A robotic mower charges through two contacts on its deck, each of which also clamps the 3 mm plastic shell at that corner. The contact screws onto a live M6 stud that stands 6.9 mm above the deck through a 6.6 mm hole, is tightened with 1.5 N m, and must meet a sprung plate that slides over it 18 to 19 mm above the deck, carrying 2.3 A at 29.3 V. It stays outdoors in rain all season, and 4,000 are needed a year.

The plate arrives sliding, so the top is a ball, 17 mm across, which touches at any small tilt and has no edge to catch. Its top stands 18.5 mm above the deck. Stainless 303 resists the rain and turns well.

Below the ball a 3 mm hexagon collar, 17.46 across flats, takes the spanner and spreads the clamping force. At 1.5 N m the M6 thread pulls about 1,250 N, which on some 230 mm² of collar presses the plastic with about 5 MPa. The 12 mm neck alone would give three times that.

The thread is 8.5 mm deep, so the 6.9 mm stud never bottoms before the shell is clamped. It is blind, so no rain runs down through it. Nothing seals the collar on the deck, though: a little water can creep under it to the live joint, which is all stainless steel and tinned copper. Ball, neck and collar come from one hexagon bar in one holding; the piece is then held by its ball for drilling and tapping.

The part in CadQuery (millimetres):

```python
"""Knob. Charging contact: a ball on a hexagon collar, tapped M6 for the live stud."""

import math
import cadquery as cq

DRAFT = 1
KNOB_D = 17
KNOB_H = 18.5
KNOB_NECK = 12
KNOB_COLLAR = 3
KNOB_AF = 17.462
MOUNT_THREAD = 6
KNOB_TAP = 8.5


def slope(height, angle=DRAFT):
    return abs(height) * math.tan(math.radians(angle))


BALL_Z = KNOB_H - KNOB_D / 2
NECK_Z = BALL_Z - math.sqrt(KNOB_D**2 - KNOB_NECK**2) / 2
KNOB_CORNER, KNOB_CORE = 19.5, (5, 12.5)  # over the hexagon's turned corners; the tap's drill and the depth of its point


def hexagon(af, z0, z1):
    return cq.Workplane("XY", origin=(0, 0, z0)).polygon(6, af / math.cos(math.radians(30))).extrude(z1 - z0)


core, point = KNOB_CORE
tapped = [(0, point), (core, point - slope(core / 2, 31)), (core, KNOB_TAP), (MOUNT_THREAD, KNOB_TAP), (MOUNT_THREAD, 0)]
result = (
    cq.Workplane("XZ")
    .polyline([(d / 2, z) for d, z in [*tapped, (KNOB_CORNER, 0), (KNOB_CORNER, KNOB_COLLAR), (KNOB_NECK, KNOB_COLLAR), (KNOB_NECK, NECK_Z)]])
    .threePointArc((KNOB_D / 2, BALL_Z), (0, KNOB_H))
    .close()
    .revolve(360, (0, 0), (0, 1))
    .intersect(hexagon(KNOB_AF, 0, KNOB_H + 1))
)
```
